A small battery contact, one behind each of two AAA cells in a handheld medical device. It carries a coil spring that presses the cell, and passes the current to a wire.

Datum: the cell's axis and the contact's face toward the cell.
- Plastic slot, open at the top: 7 mm wide, 0.5 mm deep; floor 4.1 mm below the axis, guides up to 2.1 mm above it. One upright rib, 1.2 mm wide, backs the contact along its middle.
- Spring on the axis: Ø3.3 outside, 0.4 mm wire, pressing with 5.7 N. It must not come off when cells are changed.
- Cell: up to 10.5 mm across; its end lies 3.5 mm ahead of the face.
- Wire, Ø0.7, soldered from above. A lid lies 6.6 mm above the axis at the joint.
- Must stay put without glue, and not rust in damp air.
- 600,000 a year.

The coil spring does the moving, so the contact can be a rigid plate. That allows cheap DC01 steel, 0.4 mm thick, stamped in a progressive die and then nickel plated against rust and for soldering.

The plate is 6.8 mm wide in the 7 mm slot. Near its foot a tooth on each edge stands 0.2 mm beyond the slot's side and bites into the plastic, which holds it without glue.

On the axis a collar 0.6 mm high is drawn up from the strip. At 2.55 mm across it fills the spring's 2.5 mm bore, and its edge is flared over the first coil when the spring is fitted.

At the top a tab 2.6 mm wide bends toward the cell with a radius of one thickness. Its upper face lies 5.8 mm above the axis, so a 0.7 mm wire on it reaches 6.5 mm and stays just under the lid. The iron reaches it freely from above.

The model, in OpenSCAD:

```openscad
// Rear contact.

$fn = 96;

PLAY = 0.1;
CELL_Z = 6.5;
SILL = 2.4;
STRIP = 0.4;
CONTACT_W = 7;
CONTACT_TOP = 10.5;
TAB_W = 2.6;
TAB_RISE = 1;
TAB_L = 1.6;
TAB_R = 0.4;
TOOTH_AT = 1;
TOOTH_L = 1.5;
TOOTH_BITE = 0.2;
COLLAR_HOLE = 2.15;
COLLAR_H = 0.6;

eps = 0.01;

// A contact's edge for a slot of that width, from the end that goes in first.
function toothed_edge(width, lead, tail) =
    let (
        x = width / 2 - PLAY,
        way = tail > lead ? 1 : -1,
        tip = lead + way * (TOOTH_AT + TOOTH_L)
    )
    [[x, lead], [x, lead + way * TOOTH_AT], [width / 2 + TOOTH_BITE, tip], [x, tip], [x, tail]];

function arc(centre, r, from, to, steps = $fn / 4) =
    [for (i = [0 : steps])
        let (a = from + (to - from) * i / steps)
        centre + r * [cos(a), sin(a)]];

module contact_outline(width, lead, tail) {
    edge = toothed_edge(width, lead, tail);
    polygon(concat(
        edge,
        [for (i = [len(edge) - 1 : -1 : 0]) [-edge[i][0], edge[i][1]]]
    ));
}

// The solder tab's side view, y to the right and z up.
module tab_profile(top) {
    bend = TAB_R + STRIP;
    centre = [top + TAB_RISE, bend];
    polygon(concat(
        [[top - eps, 0]],
        arc(centre, bend, -90, 0),
        [
            [top + TAB_RISE + bend, bend + TAB_L],
            [top + TAB_RISE + TAB_R, bend + TAB_L]
        ],
        arc(centre, TAB_R, 0, -90),
        [[top - eps, STRIP]]
    ));
}

// It lies flat on z = 0, with the spring's collar at the origin and the solder tab bent up.
module rear_contact() {
    foot = SILL - CELL_Z;
    top = CONTACT_TOP - CELL_Z;

    difference() {
        union() {
            linear_extrude(STRIP)
                contact_outline(CONTACT_W, foot, top);

            rotate([90, 0, 90])
                linear_extrude(TAB_W, center = true)
                    tab_profile(top);

            // collar
            cylinder(r = COLLAR_HOLE / 2 + STRIP / 2, h = STRIP + COLLAR_H);
        }

        // hole
        translate([0, 0, -eps])
            cylinder(d = COLLAR_HOLE, h = STRIP + COLLAR_H + 2 * eps);
    }
}

rear_contact();
```
